Needed: a spacer between the shin tube of a prosthetic leg and the lower end of the cover round it, so that the cover neither rattles nor leans. Datum: the tube's axis.

- Tube: 34 mm outside.
- Cover, inside: an oval about 68.6 mm wide and 75.6 mm deep, its middle 2.5 mm behind the tube's axis. It is soft, with a 2.2 mm wall. A slit 6 mm wide runs up its back from the hem, and the lowest strap across it sits 117 mm above the hem.
- Height to support: about 20 mm, just above the cover's hem; two equal spacers may be stacked.
- Fitted by hand from below, over a 38 mm collar at the tube's lower end, before the foot goes on.
- Load: only knocks and the cover's own weight.
- It must be light and quiet.
- 2,000 a year if two are stacked.

The load is almost nothing, and the gap is uneven and between a hard and a soft part. Foam fills it, damps rattle and needs no fastening.

The outline is 70 × 77 mm with corners of 32.5 mm radius, close to the cover's oval. At the sides, front and back it is squeezed by 0.7 mm, and a little more at the corners, as long as the cover keeps its shape; where its slit opens, the squeeze is less. The hole is 33 mm: it stretches over the collar, then grips the 34 mm tube, so the foam stays at its height. The hole sits 2.5 mm off the outline's middle, which puts the cover where it belongs round the tube.

Each cuff is 10 mm high, and two make up the 20 mm. A flat shape with upright sides can be stamped from foam with a steel-rule die, hole and outline in one stroke.

The model, in OpenSCAD:

```openscad
// Cuff. Foam that holds the cover's lower end in its place round the tube. Z is the tube's axis, and Y points to the rear

$fn = 180;

SHIN_Y = 3;  // middle of the shin's lower end
CUFF_H = 10;
CUFF_SIZE = [70, 77, 32.5];  // width, depth, corner radius
TUBE_D = 34;

eps = 0.01;

module rectangle_rounded(x, y, r) {
    offset(r = r)
        square([x - 2 * r, y - 2 * r], center = true);
}

module cuff() {
    difference() {
        linear_extrude(height = CUFF_H)
            translate([0, SHIN_Y - 0.5])
                rectangle_rounded(CUFF_SIZE[0], CUFF_SIZE[1], CUFF_SIZE[2]);
        translate([0, 0, -eps])
            cylinder(h = CUFF_H + 2 * eps, r = TUBE_D / 2 - 0.5);
    }
}

cuff();
```
